A brush roller in a robot vacuum is driven from one end, and slides endways out of its drive for cleaning. This part joins roller and drive gear. All distances are from the roller core's end face, outward.
- The core is 22 mm across, with a hexagonal bore 9 mm across flats and six open slots whose brush strips must not creep out.
- The gear has a square socket, 5.35 mm wide at its mouth and 7.5 mm deep, starting at 3.5 mm.
- A felt ring, 14 × 7.4 × 1.5 mm, sits between core and gear against hair.
- Torque is 0.06 N m running and 0.2 N m when jammed, at 1,200 rpm.
- The yearly need is 100,000.

Torque passes from a square to a hexagon, so both shapes are moulded in one piece of ABS and no pin is needed. The square peg is 5.1 mm wide, which leaves 0.25 mm in the socket's mouth for easy entry, and reaches 6 mm in. A jam at 0.2 N m twists it with 200/(0.208 × 5.1³) = 7 MPa, well within ABS.

The hexagon is 8.9 mm across flats and 8 mm long; its last 5 mm taper to find the bore. With 0.1 mm of play it would slide out again when the roller is pulled from its drive, so it is glued into the core. A flange of 24 mm, 2 mm thick, covers the ends of the slots and holds the strips in. Beyond it a 7.4 mm neck carries the felt ring.

Blind bores from both ends, 5 mm in the hexagon and 2.2 mm in the peg, keep most walls near 1.5 to 2 mm, so thick sections do not sink. The injection mould parts at the flange.

The model, in FreeCAD:

```python
"""Roller drive cap."""

import math
import FreeCAD as App
import Part
from FreeCAD import Vector

WALL = 2
DRAFT = 0.5
CORE_D = 22
CORE_HEX = 9


def polar(r, angle, z=0):
    return Vector(r * math.cos(math.radians(angle)), r * math.sin(math.radians(angle)), z)


def pane(w, h, z):
    return Part.makePolygon([
        Vector(-w / 2, -h / 2, z),
        Vector(w / 2, -h / 2, z),
        Vector(w / 2, h / 2, z),
        Vector(-w / 2, h / 2, z),
        Vector(-w / 2, -h / 2, z),
    ])


def hexagon(flats, z):
    return Part.makePolygon([polar(flats / math.sqrt(3), angle, z) for angle in range(30, 391, 60)])


def inset(length, draft=DRAFT):
    """How far a drafted side moves in over the length."""
    return length * math.tan(math.radians(draft))


def pocket(d, z0, z1):
    """Round pocket from its mouth at z0 to z1, narrowing toward z1 by the draft."""
    depth = abs(z1 - z0)
    way = UP if z1 > z0 else DOWN
    return Part.makeCone(d / 2, d / 2 - inset(depth), depth, Vector(0, 0, z0), way)


UP = Vector(0, 0, 1)
DOWN = Vector(0, 0, -1)


def roller_cap():
    """Flange, hexagon spigot and the neck for a felt ring; z = 0 is the core's end."""
    flange = Part.makeCylinder((CORE_D + 2) / 2, WALL)
    flats = CORE_HEX - 0.1
    spigot = Part.Face(hexagon(flats, 0)).extrude(Vector(0, 0, -3))
    tip = Part.makeLoft([hexagon(flats - 2 * inset(5, 1), -8), hexagon(flats, -3)], True, True)
    neck = Part.makeCylinder(7.4 / 2, 1.4, Vector(0, 0, WALL))
    return flange.multiFuse([spigot, tip, neck])


side = 5.1
top = side - 2 * inset(6.1)
square = Part.makeLoft([pane(side, side, WALL + 1.4), pane(top, top, WALL + 7.5)], True, True)

cap = roller_cap().fuse(square)
cap = cap.cut(pocket(5, -8, 1))
cap = cap.cut(pocket(2.2, WALL + 7.5, 2.5))

result = cap.removeSplitter()
Part.show(result)
```
